Design the closed end of a servo cylinder, with the eye on which the leg swings. All heights are from the eye's centre. The eye holds two bearings, 47 mm outside and 15 mm wide, that measure 36 mm over their inner rings and sit in a 38 mm fork slot. The fork stands across the leg, on the valve block's side, and its slot's floor is 43 mm from the eye's centre that way. The barrel has an M52 x 1.5 thread and a 49 mm sealing spigot, and bottoms at 170 mm. A stroke sensor with a 28 mm push-in housing fills the axis from 116 to 140 mm; its lead must leave sideways, to the left or right as the leg is mounted. A valve block sits on a flat 35 mm from the axis, with its oil port at 148 mm and four M8 screws. The piston's 29.84 mm spigot enters the last 10 mm of travel to brake it. Working pressure is 200 bar, 270 while braking; pull is 12.8 kN. Yearly need: 24.

Making eye, sensor seat and barrel socket in one piece saves two threaded joints in the load path. I turn it from C45 bar from both ends, then mill the flats and the eye.

The eye is 34 mm thick and has a radius of 31 mm, so it swings 12 mm clear of the slot's floor. A 6 mm rib between the two bearing seats takes their thrust. Its weakest section is about 550 mm², and 12,800/550 = 23 MPa in pull.

Above it the body is 70 mm square with turned corners, which gives the valve block its flat. On the axis, a 30 mm well takes the piston's spigot with 0.08 mm all round, so trapped oil brakes it. The port enters this well. Below lies the 28 mm sensor seat, and a set screw from the rear flat holds the sensor.

The sensor's lead reaches a small chamber under the seat. M16 ports on two corners open into it, so one part serves both mountings; the unused port is plugged.

The model, in CadQuery:

```python
"""Rear end. Eye, sensor well and barrel socket in one; a lead port on either corner serves both hands."""

import math
import cadquery as cq

X = cq.Vector(1, 0, 0)
Z = cq.Vector(0, 0, 1)
HANDS = (1, -1)


class Thread:
    def __init__(self, d, pitch, core):
        self.d = d
        self.pitch = pitch
        self.core = core  # tap drill or bore


M6 = Thread(6, 1, 5)
M8 = Thread(8, 1.25, 6.8)
M16F, M52F = (Thread(d, 1.5, d - 1.5) for d in (16, 52))
DRILL_POINT = 118


class Drilling:
    """A hole that enters at a point; depth is that of its full diameter."""

    def __init__(self, at, along, d, depth, thread=None, tapped=0, recess=None):
        self.at = at
        self.along = along
        self.d = d
        self.depth = depth
        self.thread = thread
        self.tapped = tapped
        self.recess = recess  # flat counterbore: diameter, depth


def tapped(at, along, thread, length, recess=None):
    return Drilling(at, along, thread.core, round(length + 2.5 * thread.pitch), thread, length, recess)


HINGE_BEARING = (25, 47, 15)  # bore, outside, width
PROUD, TIGHT = 1, 0.02  # an inner ring stands so far out of its outer ring; journals and pins are m6, seats N7
EYE_SEAT, HINGE_T = HINGE_BEARING[1] - TIGHT, HINGE_BEARING[2]
NOSE_R = 26
RUNOUT_R = 10
EYE_T, EYE_R, EYE_BORE, EYE_SHANK, BLADE_L = 34, 31, 30, 64, 59
EYE_SUNK = HINGE_T - PROUD
LEAD_IN = 0.5
END_AF, END_D = 70, 88  # square ends with turned corners
REAR_Z0 = 84
REAR_Z1 = 200
SOCKET = 30
BARREL_Z0 = REAR_Z1 - SOCKET
SPIGOT_D = 49
SOCKET_IN = [(M52F.d + 1, 0), (M52F.d, 0.5), (M52F.d, 21), (SPIGOT_D + 1, 21), (SPIGOT_D, 22), (SPIGOT_D, SOCKET)]  # diameter, depth
SOCKET_RELIEF = (52.5, 17, 21)
SOCKET_GROOVES = {"thread relief": SOCKET_RELIEF, "undercut": (SPIGOT_D + 0.6, SOCKET - 2, SOCKET)}
CUSHION_D = 30
WELL_Z = 140
PORT_A_Z = 148
SENSOR_D = 28
SENSOR_Z = 116
SENSOR_NECK = (SENSOR_D - 3, 118, 124.5)
SET_SCREW_Z = (SENSOR_NECK[1] + SENSOR_NECK[2]) / 2
LEAD_Z, LEAD_D, LEAD_SEAT_R, LEAD_ROOM = 104, 10, 36, (20, 96)  # the way of its lead, and the room in which the slack lies
REAR_OUT = [(EYE_SHANK - 2, -EYE_R - 1), (EYE_SHANK, -EYE_R), (EYE_SHANK, REAR_Z0 - 2), (EYE_SHANK + 4, REAR_Z0), (END_D - 4, REAR_Z0), (END_D, REAR_Z0 + 2), (END_D, REAR_Z1 - 2), (END_D - 4, REAR_Z1)]
REAR_WELL = [(CUSHION_D + 2 * LEAD_IN, BARREL_Z0), (CUSHION_D, BARREL_Z0 - LEAD_IN), (CUSHION_D, WELL_Z + 0.5), (SENSOR_D, WELL_Z - 2), (SENSOR_D, SENSOR_Z)]
REAR_IN = [*((d, REAR_Z1 - z) for d, z in SOCKET_IN), *REAR_WELL]
REAR_AXIAL = Drilling((0, 0, SENSOR_Z), -Z, LEAD_ROOM[0], SENSOR_Z - LEAD_ROOM[1])
VALVE_BLOCK_SCREWS = [(20 * k, z) for z in (133, 162) for k in HANDS]
REAR_HOLES = ([tapped((END_AF / 2, y, z), -X, M8, 13.5) for y, z in VALVE_BLOCK_SCREWS]
              + [Drilling((END_AF / 2, 0, PORT_A_Z), -X, 7, 22), Drilling((-END_AF / 2, 0, SET_SCREW_Z), X, M6.core, 27, M6, 24.5)])
LEAD_WAYS = {hand: cq.Vector(math.cos(math.radians(45)), -hand * math.sin(math.radians(45)), 0) for hand in HANDS}
REAR_LEAD_HOLES = [hole for way in LEAD_WAYS.values() for hole in (
    tapped(way * (END_D / 2) + Z * LEAD_Z, -way, M16F, 21, recess=(24, END_D / 2 - LEAD_SEAT_R)), Drilling(way * (END_D / 2) + Z * LEAD_Z, -way, LEAD_D, 37))]


def turned(points):
    """A solid round piece about Z, from (diameter, z) pairs."""
    section = [(0, points[0][1]), *((d / 2, z) for d, z in points), (0, points[-1][1])]
    return cq.Workplane("XZ").polyline(section).close().revolve(360, (0, 0, 0), (0, 1, 0))


def drilled(hole):
    """The room that drill, tap and counterbore leave."""
    steps = [(hole.d, hole.depth)]
    if hole.thread:
        steps = [(hole.thread.d, hole.tapped), *steps]
    if hole.recess:
        steps = [hole.recess, *steps]
    points, z = [(0, 0)], 0
    for d, depth in steps:
        points += [(d / 2, z), (d / 2, depth)]
        z = depth
    points += [(0, hole.depth + hole.d / 2 / math.tan(math.radians(DRILL_POINT / 2)))]
    room = cq.Workplane("XZ").polyline(points).close().revolve(360, (0, 0, 0), (0, 1, 0))
    return cq.Workplane(obj=room.val().moved(cq.Plane(origin=hole.at, normal=hole.along).location))


def neck_blend(r):
    """The height of the centre of the cutter's blend from a ring of radius r into its neck, and where the two meet."""
    x = NOSE_R + RUNOUT_R
    z = math.sqrt((r + RUNOUT_R) ** 2 - x ** 2)
    k = r / (r + RUNOUT_R)
    return z, (x * k, z * k)


def nose(shoulder, r):
    """Round about a pin along y, blended into the neck, with the cutter's run-out at the shoulder."""
    neck_z, (x, z) = neck_blend(r)
    return (
        cq.Workplane("XZ")
        .moveTo(-x, z)
        .threePointArc((0, -r), (x, z))
        .tangentArcPoint((NOSE_R, neck_z), relative=False)
        .lineTo(NOSE_R, shoulder - RUNOUT_R)
        .tangentArcPoint((NOSE_R + RUNOUT_R, shoulder), relative=False)
        .lineTo(60, shoulder)
        .lineTo(60, 250)
        .lineTo(-60, 250)
        .lineTo(-60, shoulder)
        .lineTo(-NOSE_R - RUNOUT_R, shoulder)
        .tangentArcPoint((-NOSE_R, shoulder - RUNOUT_R), relative=False)
        .lineTo(-NOSE_R, neck_z)
        .tangentArcPoint((-x, z), relative=False)
        .close()
        .extrude(END_D, both=True)
    )


def flats(width, z0, z1):
    """What the mill takes off on either side of a width along y."""
    return (
        cq.Workplane("YZ")
        .pushPoints([(k * (width / 2 + 15), (z0 + z1) / 2) for k in HANDS])
        .rect(30, z1 - z0)
        .extrude(END_D, both=True)
    )


def cross_bore(d, length, rib):
    """A bore along y, with a lead-in at each end; a rib (diameter, depth) parts two seats."""
    half = [(0, length / 2), (d / 2 + LEAD_IN, length / 2), (d / 2, length / 2 - LEAD_IN), (d / 2, length / 2 - rib[1]), (rib[0] / 2, length / 2 - rib[1])]
    section = [*half, *((x, -y) for x, y in reversed(half))]
    return cq.Workplane("XY").polyline(section).close().revolve(360, (0, 0, 0), (0, 1, 0))


rear = (
    turned(REAR_OUT)
    .intersect(cq.Workplane("XY").box(END_AF, END_AF, 4 * REAR_Z1))
    .intersect(nose(BLADE_L, EYE_R))
    .cut(flats(EYE_T, -END_D, BLADE_L))
    .cut(cross_bore(EYE_SEAT, EYE_T, (EYE_BORE, EYE_SUNK)))
    .cut(turned(REAR_IN))
)
for d, z0, z1 in SOCKET_GROOVES.values():
    rear = rear.cut(turned([(d, REAR_Z1 - z1), (d, REAR_Z1 - z0)]))
for hole in [REAR_AXIAL, *REAR_HOLES, *REAR_LEAD_HOLES]:
    rear = rear.cut(drilled(hole))

result = rear
```
